- Holds radios and two cameras above a rover. Heights are from the mast's foot.
- Foot: a round socket, 35.03 mm bore and 37 mm deep, with set screws from one side and a 20 mm cable hole in its floor.
- Top: a radio head with a 35.2 mm bore slips over the last 100 mm and is bonded. The antennas on it must be at least 400 mm up.
- Cameras: 36 mm tall, each with an M3 stud 5 mm long, at 316 and 396 mm, 80° apart round the mast.
- Three 2.6 mm leads from the radios and a 3 mm antenna lead must run down inside.
- Load: about 0.45 kg at 480 mm, in bumps of 3 g.
- Sun, dust and rain. One a year.

Socket, head and inner cables all call for a round tube. A stock 6061 tube of 34.9 mm with a 1.6 mm wall fits both bores and needs only sawing, drilling and white paint. The lowest 37 mm and the top 100 mm are masked and stay bare: the socket leaves only 0.05 mm a side, which a coat of paint would fill, and the head's glue must hold on metal.

The length follows from the stack. The upper camera ends at 396 + 18 = 414 mm, the head begins at 416 mm and covers 100 mm, so the mast is 516 mm long.

In a 3 g bump the radios push with 13 N. Above the socket that gives 6 N m and about 4 MPa, so the wall is ample.

A 1.6 mm wall holds only three turns of an M3 thread. The camera holes are therefore 5 mm, for blind rivet nuts. A 9 mm hole at 399 mm, just below the head, lets the three radio leads in through a grommet. The antenna's lead comes down from the open top.

The model, in OpenSCAD:

```openscad
// Radio mast. Its foot is z = 0; the heights among the sizes below are above the ground, 356 mm more.

$fn = 96;
eps = 0.01;

mast_d = 34.925;
mast_wall = 1.6;
radio_mast_z = [356, 872];
mast_cameras = [[672, -150], [752, -70]];  // height above the ground, bearing
camera_hole_d = 5;
grommet_d = 9;
lead_bearing = 90;
modem_hole_z = 755;

mast_length = radio_mast_z[1] - radio_mast_z[0];

module tube() {
    difference() {
        cylinder(d = mast_d, h = mast_length);
        translate([0, 0, -eps])
            cylinder(d = mast_d - 2 * mast_wall, h = mast_length + 2 * eps);
    }
}

// A hole through one wall of the mast, at a height above the ground
module wall_hole(d, z, bearing) {
    translate([0, 0, z - radio_mast_z[0]])
        rotate([0, 90, bearing])
            translate([0, 0, mast_d / 2 - mast_wall - 1])
                cylinder(d = d, h = mast_wall + 1 + eps);
}

difference() {
    tube();
    for (camera = mast_cameras)
        wall_hole(camera_hole_d, camera[0], camera[1]);
    wall_hole(grommet_d, modem_hole_z, lead_bearing);
}
```
